This is the dark control panel in the nose of a warehouse robot, where staff find the buttons. Coordinates: y to the robot's left from its centreline, z up from the floor.

It fills an opening in the front shell, 381 mm wide and open at the top, with its lower edge at z = 173.5 and lower corners of 16.5 mm radius. Its face is flush with the nose. A steel carrier lies 5 mm behind that face; four M4 screws end at the carrier's front, at z = 189, y = ±70 and ±172, and may stand slightly proud. Lamp lenses are bonded along the panel's top edge at z = 260.

Three 16 mm push buttons sit at z = 221, y = -82, -41 and 0. An emergency stop with a 30 mm head sits at y = -150, z = 216. It is held by its own bracket, and fingers must reach round the head to twist it free. Expect knocks from carts. 500 a year.

Polycarbonate sheet takes knocks without cracking, and smoked sheet brings its colour with it, so nothing needs painting. At 500 a year the panel is routed from 5 mm sheet; the thickness fills the space between the carrier and the nose.

The outline is 380 x 86 mm with 16 mm lower corners, which leaves a gap of 0.5 mm to the shell. The top edge is straight and square, as the lenses are bonded to it.

The buttons get 16.2 mm holes. The stop button gets a well of 52 mm: round its 30 mm head that leaves 11 mm for fingertips. The panel does not touch the button, so a blow on it goes into its bracket.

Smoked sheet alone would give the stop button a dark ground, where ISO 13850 asks for a yellow one. So a yellow self-adhesive ring goes on the panel's face round the well, 52 mm inside and 76 mm outside; it ends 2 mm short of the panel's side edge. The carrier and the button's bracket show in the well between head and ring. Their designers are asked for yellow paint there: on the carrier's front round its 42 mm hole, out to 54 mm, and on the whole front of the bracket.

On the back are four pockets, 12 mm wide and 2 mm deep, over the carrier's screws. A screw tip that stands proud then cannot hold the panel off the carrier, to which it is bonded.

The part in build123d (millimetres):

```python
"""Front panel. X and Y are the robot's y and z."""

from build123d import *

RIM_Z = 276
RIM_BEVEL = 16
PANEL_W, PANEL_T, PANEL_R = 380, 5, 16
PANEL_LOW, PANEL_HIGH = 174, RIM_Z - RIM_BEVEL
STOP_AT = (-150, 216)
STOP_WELL = 52  # a yellow self-adhesive ring, 76 outside, goes round it on the face
BUTTON_Z, BUTTON_HOLE = 221, 16.2
START_Y, RESET_Y, POWER_Y = -82, -41, 0
CARRIER_SCREWS, TIP_ROOM = [(y, 189) for y in (-172, -70, 70, 172)], (12, 2)


def rounded_polygon(points):
    """A face through (x, y) or (x, y, corner radius)."""
    with BuildSketch() as outline:
        with BuildLine():
            Polyline([p[:2] for p in points], close=True)
        make_face()
        for p in points:
            if len(p) > 2 and p[2]:
                fillet(outline.vertices().sort_by_distance((p[0], p[1], 0))[0], p[2])
    return outline.sketch


def discs(points, diameter):
    with BuildSketch() as holes:
        with Locations(*points):
            Circle(diameter / 2)
    return holes.sketch


half = PANEL_W / 2
with BuildPart() as panel:
    with BuildSketch():
        add(rounded_polygon([(-half, PANEL_LOW, PANEL_R), (half, PANEL_LOW, PANEL_R), (half, PANEL_HIGH), (-half, PANEL_HIGH)]))
        add(discs([STOP_AT], STOP_WELL), mode=Mode.SUBTRACT)
        add(discs([(y, BUTTON_Z) for y in (START_Y, RESET_Y, POWER_Y)], BUTTON_HOLE), mode=Mode.SUBTRACT)
    extrude(amount=PANEL_T)
    with BuildSketch():  # room for the tips of the carrier's screws
        add(discs(CARRIER_SCREWS, TIP_ROOM[0]))
    extrude(amount=TIP_ROOM[1], mode=Mode.SUBTRACT)

result = panel.part
```
